The bent lever of a trailer clamp ends in a straight 10 mm steel rod with an 11 mm bead, 2 mm high, that starts 1 mm from the rod's end. This piece covers the last 37 mm of the rod and gives the hand a comfortable hold for a push of up to 150 N. It has to stay on without glue, in rain, frost and sun. We need 60,000 a year.

Staying on without glue asks for a material that stretches over the bead and closes behind it, so I mould the grip in black TPE.

The bore is 9.8 mm at the mouth and tapers by 0.6 degrees a side, which lets the core pin out and tightens the fit with depth. Where the bead comes to rest the bore is about 9.1 mm, so the bead sinks in by nearly 1 mm all round.

Outside, the grip swells from a 13.5 mm neck to 20 mm and ends in a half ball. The mould parts at the widest place, so both halves release. It is 42 mm long, which leaves 5 mm of soft material over the end of the rod.

CAD program (CadQuery, mm):

```python
"""Lever grip."""

import math
import cadquery as cq

DRAFT = 0.6
GRIP_L, GRIP_D, GRIP_NECK = 42, 20, 13.5
GRIP_BORE = 9.8
GRIP_DEPTH = 37

widest = (GRIP_D / 2, GRIP_L - GRIP_D / 2)
dome_mid = GRIP_D / 2 * math.sqrt(0.5)

bore = cq.Workplane("XY").circle(GRIP_BORE / 2).extrude(GRIP_DEPTH, taper=DRAFT)

grip = (
    cq.Workplane("XZ")
    .moveTo(0, 0)
    .lineTo(0, GRIP_L)
    .threePointArc((dome_mid, widest[1] + dome_mid), widest)
    .tangentArcPoint((GRIP_NECK / 2, 0), relative=False)
    .close()
    .revolve(360, (0, 0, 0), (0, 1, 0))
    .cut(bore)
)

result = grip
```
